Design the back half of a toy suitcase, a robot's chest (100,000 a year), measured in mm from the bottom centre of its seam: x sideways, y back, z up. The front half has a 32.6 x 48 outline with 2.6 corners, 1.6 pilots for 2 x 6 screws at x, z (0, 12) and (±10.2, 33.5), 2.0 holes at (±10.5, 22), and half of each side bearing: 4.0 arm journals at z 41.7, collars 3.6 inside, holding 3.3 mN m, and 3.8 wheel axles at z 6.3. The head, 17.6 wide with a 3.6 slot, hinges on a 2.0 pin at y 3.9, z 50.4 and folds back 180 degrees, reaching z 40.8 and y 12.5; two 5.0 plugs, 11.4 long, enter from below at x ±7, y 4.3, notched outward to 2.0 from their axes between 5.3 and 9.7 up, and should part at 5 to 20 N.

The plugs set the depth. A latch finger standing on the back wall needs length to bend, so I make the shell 13.5 deep, which gives 8 mm. At 1.2 thick and 4 deep it bends 0.4 at a strain of 1.5 x 1.2 x 0.4/8² = 1.1%, within what ABS takes, and pushes with about 3 N. Over the notch's ramp a pair should let go near 9 N.

A bottom wall of 1.2 alone would guide the plugs poorly, so a rib 1.8 thick, 2.8 up, carries the same bores. A well 19 wide takes the folded head. Above it stands a lug 3.2 wide, whose ribs pinch the steel pin by 0.04.

The arm bearings have two wedging ribs each, and ties from the upper screws to the side walls clamp them. Screw heads sink into 4.6 wells. It is injection moulded, with side cores for the plug bores and the pin's bore.

The part in build123d (millimetres):

```python
"""Suitcase back."""

import math
from build123d import *

LEFT, RIGHT = -1, 1
WALL = 1.2
DRAFT, FINE_DRAFT = 1, 0.6
PLAY = 0.2  # running fits
LEAD_IN = 0.4
SCREW_D = 2
WELL_D, WELL_OUTSIDE, WELL_FLOOR = 4.6, 6.6, 1.6
DOWEL_D = 1.8
DOWEL_L = 2
DOWEL_POST_D = 2.8
BORE_PLAY, RIB_W, BORE_LEAD_IN = 0.15, 0.8, 0.3
PIN_GRIP, JOURNAL_GRIP = 0.04, 0.08  # across the ribs, on a steel pin and on a moulded journal
NECK_RIBS = 1.6
JOURNAL_D = 4
BEARING_L = 3.4
WEDGE_ANGLE = 55  # an arm's journal lies on two ribs in each shell, this many degrees to each side of the bearing's bottom
PIN_D = 2
PLUG_D = 5
PLUG_X = 7
PLUG_PLAY = 0.1
SOCKET_RIB, SOCKET_RIB_T = 2.8, 1.8  # the rib that takes the plugs' side load runs from the floor to the seam
NOTCH_X, NOTCH_BOTTOM, LATCH_TOP, LATCH_H, LATCH_T, LATCH_L, LATCH_ROOT_R = 2, 5.3, 9.7, 4, 1.2, 8, 0.5
CASE_W = 32.6
CASE_H = 48
CASE_R = 2.6
CASE_BACK = 13.5
CASE_SCREWS, CASE_DOWELS = [(0, 12), (-10.2, 33.5), (10.2, 33.5)], [(-10.5, 22), (10.5, 22)]
HEAD_WELL_W, HEAD_WELL_Z = 19, 40
CASE_ARM_Z = 41.7
WHEEL_Z = 6.3
NECK_Y, NECK_Z, NECK_R, LUG_W = 3.9, 50.4, 2.4, 3.2
CASE_SOCKET_Y = CASE_BACK - WALL - LATCH_L
PLANES = {"X": (Plane.YZ, 1), "Y": (Plane.XZ, -1), "Z": (Plane.XY, 1)}


def tan(degrees):
    return math.tan(math.radians(degrees))


def disc(d, *centres):
    with BuildSketch() as sketch:
        with Locations(*(centres or [(0, 0)])):
            Circle(d / 2)
    return sketch.sketch


def outline(*corners):
    """A polygon through corners (u, v) or (u, v, radius)."""
    with BuildSketch() as sketch:
        Polygon(*[corner[:2] for corner in corners], align=None)
        for u, v, *radius in corners:
            if radius and radius[0]:
                fillet(sketch.vertices().sort_by_distance((u, v, 0))[0], radius[0])
    return sketch.sketch


def rect(u0, u1, v0, v1, r=0):
    """A rectangle with one corner radius, or four from the lower left anticlockwise."""
    (u0, u1), (v0, v1) = sorted((u0, u1)), sorted((v0, v1))
    radii = r if isinstance(r, tuple) else (r,) * 4
    return outline(*[(*corner, radius) for corner, radius in zip([(u0, v0), (u1, v0), (u1, v1), (u0, v1)], radii)])


def less(base, *cuts):
    with BuildSketch() as sketch:
        add(base)
        add(cuts, mode=Mode.SUBTRACT)
    return sketch.sketch


def prism(axis, sketch, start, end, taper=0, edge=0):
    """A sketch extruded from start to end; its sides are drafted by taper, and its far edge is rounded."""
    plane, sign = PLANES[axis]
    solids = []
    for face in sketch.faces():
        with BuildPart() as feature:
            extrude(face, amount=abs(end - start), dir=(0, 0, 1))
            if taper:
                draft(feature.faces().group_by(Axis.Z)[1], Plane.XY, taper)
            if edge:
                fillet(feature.faces().sort_by(Axis.Z)[-1].edges(), edge)
        solid = feature.solid() if (end - start) * sign > 0 else feature.solid().mirror(Plane.XY)
        solids.append(plane.offset(start * sign) * solid)
    return Part(solids)


def pad(*feature, **options):
    add(prism(*feature, **options))


def pocket(*feature, **options):
    add(prism(*feature, **options), mode=Mode.SUBTRACT)


def turned(axis, corners, at=(0, 0)):
    """A solid of revolution; corners are (place along the axis, radius) or (place, radius, fillet)."""
    plane, sign = PLANES[axis]
    profile = outline(*[(r, sign * h, *rest) for h, r, *rest in corners])
    with BuildPart() as feature:
        revolve(Plane.XZ * profile, Axis.Z)
    return plane * Pos(*at) * Rot(0, 0, 45) * feature.part


def tray(axis, plan, depth, edge, taper=DRAFT):
    """A half shell that stands on the seam; plan is (u0, u1, v0, v1, corner radii)."""
    u0, u1, v0, v1, r = plan
    inner = tuple(max(radius - WALL, 0.8) for radius in (r if isinstance(r, tuple) else (r,) * 4))
    pad(axis, rect(*plan), 0, depth, taper, edge)
    pocket(axis, rect(u0 + WALL, u1 - WALL, v0 + WALL, v1 - WALL, inner), 0, depth - math.copysign(WALL, depth), taper, 0.4)


def screw_wells(axis, centres, floor, seam=0):
    """Counterbored tubes that take the screws' heads."""
    way = math.copysign(1, floor)
    pad(axis, disc(WELL_OUTSIDE, *centres), floor + way * 0.2, seam, FINE_DRAFT)
    pocket(axis, disc(WELL_D, *centres), floor + way * 2, seam + way * WELL_FLOOR, FINE_DRAFT)
    pocket(axis, disc(SCREW_D + 0.3, *centres), seam, seam + way * WELL_FLOOR)


def dowels(axis, centres, floor):
    """Locating pins on posts."""
    way = math.copysign(1, floor)
    pad(axis, disc(DOWEL_POST_D, *centres), floor + way * 0.2, 0, FINE_DRAFT)
    pad(axis, disc(DOWEL_D, *centres), 0, -way * DOWEL_L, edge=LEAD_IN)


def socket_bore(at, bottom):
    """The bore that guides a module plug, with the plug's taper."""
    return prism("Z", disc(PLUG_D + PLUG_PLAY, at), bottom, bottom + NOTCH_BOTTOM, FINE_DRAFT)


def latch_finger(at, bottom, side):
    """A finger that stands on a shell's floor: thin across the plug, deep along it, and rounded at its root."""
    (x, y), rise = at, LATCH_L * tan(FINE_DRAFT)
    flat, top, floor = x + side * (NOTCH_X - rise), bottom + LATCH_TOP + rise, y + LATCH_L
    with BuildPart() as finger:
        pad("Y", rect(flat - side, flat + side * (LATCH_T + 1), top - LATCH_H - 1, top + 1), floor, floor + 0.3)
        pad("Y", rect(flat, flat + side * LATCH_T, top - LATCH_H, top), floor, y - 1.2, FINE_DRAFT)
        fillet(finger.faces().filter_by(Plane.XZ).sort_by(Axis.Y)[1].inner_wires()[0].edges(), LATCH_ROOT_R)
    return finger.part


def plug_sockets(y, bottom, half_width):
    """Two module sockets through a shell's bottom wall and a rib above it, with their latch fingers."""
    rib = bottom + SOCKET_RIB
    pad("Y", rect(-half_width, half_width, rib, rib + SOCKET_RIB_T), y + LATCH_L + 0.2, 0, FINE_DRAFT)
    for side in (LEFT, RIGHT):
        add(socket_bore((side * PLUG_X, y), bottom), mode=Mode.SUBTRACT)
        add(latch_finger((side * PLUG_X, y), bottom, side))


def friction_ribs(d, grip, at=(0, 0), angle=0):
    """The section of two opposite ribs that pinch a pin or journal of diameter d."""
    return Pos(*at) * Rot(0, 0, angle) * less(rect(-d / 2 - PLAY, d / 2 + PLAY, -RIB_W / 2, RIB_W / 2), disc(d - grip))


def ribbed_bore(axis, d, grip, at, mouth, end, ribs, angle=0):
    """A running bore from its lead-in at mouth to end, with friction ribs on its last stretch."""
    way, r = math.copysign(1, end - mouth), (d + BORE_PLAY) / 2
    with BuildPart() as bore:
        add(turned(axis, [(mouth, 0), (mouth, r + BORE_LEAD_IN), (mouth + way * BORE_LEAD_IN, r), (end, r), (end, 0)], at))
        pocket(axis, friction_ribs(d, grip, at, angle), end - way * ribs, end)
    return bore.part


def wedging_bore():
    """The section of a bearing between two shells; the flanks of its four ribs lie along and across the mould's pull."""
    r, angle, half = JOURNAL_D / 2, math.radians(WEDGE_ANGLE), RIB_W / JOURNAL_D
    with BuildSketch() as bore:
        Rectangle(2 * r * math.cos(angle + half), 2 * JOURNAL_D)
        Rectangle(2 * JOURNAL_D, 2 * r * math.sin(angle - half))
        Circle(r + BORE_PLAY / 2, mode=Mode.INTERSECT)
        Circle(r - JOURNAL_GRIP / 2)
    return bore.sketch


def journal_bearing(face, z, floor):
    """Half a bearing, with two of its friction ribs, in a side wall that is thickened for it."""
    side, way = math.copysign(1, face), math.copysign(1, floor)
    pad("Y", rect(face - side * BEARING_L, face - side * 0.8, z - JOURNAL_D, z + JOURNAL_D, 0.5), floor + way * 0.1, 0, FINE_DRAFT)
    pocket("X", Pos(0, z) * wedging_bore(), face + side, face - side * (BEARING_L + 1))


CASE_PLAN = (-CASE_W / 2, CASE_W / 2, 0, CASE_H, CASE_R)


def suitcase_bearings(floor):
    for side in (LEFT, RIGHT):
        journal_bearing(side * CASE_W / 2, CASE_ARM_Z, floor)
    # Ribs tie the two upper screws to the side walls, so that they clamp the bearings
    for x, z in CASE_SCREWS[1:]:
        tie = rect(x, math.copysign(CASE_W / 2 - 0.8, x), z - WALL / 2, z + WALL / 2)
        pad("Y", tie, floor + math.copysign(0.1, floor), 0, FINE_DRAFT)
    pocket("X", disc(JOURNAL_D, (0, WHEEL_Z)), -CASE_W, CASE_W)


def neck_bore():
    return ribbed_bore("X", PIN_D, PIN_GRIP, (NECK_Y, NECK_Z), LUG_W / 2, -LUG_W / 2, NECK_RIBS)


floor, well, lug_r = CASE_BACK - WALL, HEAD_WELL_W / 2, NECK_R - PLAY
with BuildPart() as lug:
    pad("X", disc(2 * lug_r, (NECK_Y, NECK_Z)), -LUG_W, LUG_W)
    pad("X", outline((0, CASE_H - 3), (WALL, CASE_H - 3), (NECK_Y + 1, NECK_Z - 1.5), (NECK_Y, NECK_Z + lug_r), (0, NECK_Z + lug_r + 0.1)), -LUG_W, LUG_W)
    add(prism("Y", rect(-LUG_W / 2, LUG_W / 2, HEAD_WELL_Z, NECK_Z + 5), 0, CASE_BACK, FINE_DRAFT), mode=Mode.INTERSECT)
    add(neck_bore(), mode=Mode.SUBTRACT)
with BuildPart() as back:
    tray("Y", CASE_PLAN, CASE_BACK, 1.5)
    suitcase_bearings(floor)
    # The well that the head folds into
    pad("Y", rect(-well - WALL, well + WALL, HEAD_WELL_Z - WALL, CASE_H - 1, (2, 2, 0, 0)), floor + 0.1, 0, FINE_DRAFT)
    pocket("Y", rect(-well, well, HEAD_WELL_Z, CASE_H + 3, 0.8), CASE_BACK, WALL, DRAFT)
    add(lug.part)
    plug_sockets(CASE_SOCKET_Y, 0, PLUG_X + PLUG_D - 1)
    screw_wells("Y", CASE_SCREWS, floor)
    dowels("Y", CASE_DOWELS, floor)

result = back.part
```
